- Closes the upper end of a spring balancer's can and hangs the can from a robot's arm.
- Datum: centre of the hanging pin's bearing; the can lies along x, the pin along z.
- Bearing: 62 mm outside, 25 mm wide, centred. A cap, 85 mm across, covers it on one side with three M5 screws on a circle of 74 mm.
- Can: steel tube, 165.1 x 6.35 mm, starting at x = 72 and joined for good.
- Pull along x: up to 8 kN, at the arm's full lean, over and over.
- For fitting, two M10x1 screws must reach the piston inside and hold it against 1.3 kN. They need free access from outside, and the holes are plugged afterwards.
- Painted surroundings, dusty. 200 a year.

Eye, neck and lid in one casting leave a single weld, the one round the can. Investment casting in steel suits this: it welds to the tube and comes out close to size, so only the eye and the threads are machined.

The lid's rim is 14 mm thick. A 4 mm spigot, 151.4 mm across, centres the tube and backs the butt weld, and the rim is bevelled for the seam: 4 mm along x, down to 155.4 mm across at the joint. The flat for the sprue takes only the 10 mm of rim behind the bevel. Over the whole rim it would fill the bevel along 14 mm of the seam, and the weld would not reach its root there. The neck is 38.4 mm thick; 8,000 N on 1,160 mm² is 7 MPa, so fatigue is no concern.

The eye is 88 mm round and 46 mm wide after facing. Its bore stops short of the far side, and the shoulder left there holds the bearing against the cap. The jacking threads lie on a circle of 124 mm, square to the pin, where the screws pass beside the eye. Rim and spigot give them 18 mm of thread.

The part in CadQuery (millimetres):

```python
"""Can head."""

import cadquery as cq

STOCK = 4  # left on a casting where it is machined
LEAD = 0.8  # lead-in chamfer of bores and shaft ends

PLUG = (10, 1, 8)  # blanking plug DIN 906: thread, pitch, length
PIVOT_OUTER, PIVOT_WIDTH, PIVOT_EYE = 62, 25, 88  # BS2-2206-2RS
EYE_WIDTH = 46
ROD_TUBE = 44.45

CAP_SCREW, CAP_SCREW_PITCH, CAP_SCREW_LENGTH = 5, 0.8, 10  # ISO 261, coarse

CAN = 165.1
CAN_WALL = 6.35
CAN_TOP = -72
HEAD_SPIGOT, HEAD_RIM, HEAD_CROWN, JACK_CIRCLE = 4, 14, 22, 124
HEAD_BEVEL = 4  # of the rim, for the weld

CAN_BORE = CAN - 2 * CAN_WALL
# (diameter, x) from the eye outwards
CAN_HEAD = [
    (ROD_TUBE - 6, 0),
    (ROD_TUBE - 6, -CAN_TOP - HEAD_CROWN - 2),
    (JACK_CIRCLE - 40, -CAN_TOP - HEAD_CROWN + 3),
    (JACK_CIRCLE - 20, -CAN_TOP - HEAD_RIM),
    (CAN - 9, -CAN_TOP - HEAD_RIM),
    (CAN - 1, 4 - CAN_TOP - HEAD_RIM),
    (CAN - 1, -CAN_TOP - HEAD_BEVEL),
    (CAN_BORE + 3, -CAN_TOP),
    (CAN_BORE - 1, -CAN_TOP),
    (CAN_BORE - 2, HEAD_SPIGOT - CAN_TOP),
]

# eye, cast with stock on both sides and faced to width
eye = (
    cq.Workplane("XY")
    .cylinder(EYE_WIDTH + 2 * STOCK, PIVOT_EYE / 2)
    .faces("|Z")
    .edges()
    .fillet(5)
    .intersect(cq.Workplane("XY").box(PIVOT_EYE + 6, PIVOT_EYE + 6, EYE_WIDTH))
)

head = (
    cq.Workplane("XY")
    .polyline([(0, 0), *[(x, d / 2) for d, x in CAN_HEAD], (HEAD_SPIGOT - CAN_TOP, 0)])
    .close()
    .revolve(360, (0, 0, 0), (1, 0, 0))
)

# a flat for the sprue, behind the bevel
gate = cq.Workplane(
    "XY", origin=(-CAN_TOP - (HEAD_RIM + HEAD_BEVEL) / 2, 0, CAN / 2 - 2 * STOCK)
).box(HEAD_RIM - HEAD_BEVEL, HEAD_RIM, 2 * STOCK, centered=(True, True, False))

part = eye.union(head).union(gate)

top = cq.Workplane("XY", origin=(0, 0, EYE_WIDTH / 2))

# shoulder bore and bearing bore
part = (
    part.copyWorkplane(top)
    .pushPoints([(0, 0)])
    .cboreHole(PIVOT_OUTER - 8, PIVOT_OUTER, (EYE_WIDTH + PIVOT_WIDTH) / 2)
)
mouth = PIVOT_OUTER / 2 + 1
part = part.edges(
    cq.selectors.BoxSelector(
        (-mouth, -mouth, EYE_WIDTH / 2 - 1),
        (mouth, mouth, EYE_WIDTH / 2 + 1),
        boundingbox=True,
    )
).chamfer(LEAD)

# cap screws
part = (
    part.copyWorkplane(top)
    .polarArray((PIVOT_OUTER + PIVOT_EYE) / 4 - 0.5, 60, 360, 3)
    .cboreHole(
        CAP_SCREW - CAP_SCREW_PITCH,
        CAP_SCREW,
        CAP_SCREW_LENGTH,
        CAP_SCREW_LENGTH + 3 * CAP_SCREW_PITCH,
    )
)

# jacking screws
part = (
    part.copyWorkplane(cq.Workplane("YZ", origin=(HEAD_SPIGOT - CAN_TOP, 0, 0)))
    .pushPoints([(-JACK_CIRCLE / 2, 0), (JACK_CIRCLE / 2, 0)])
    .hole(PLUG[0], HEAD_RIM + HEAD_SPIGOT + 1)
)

result = part
```
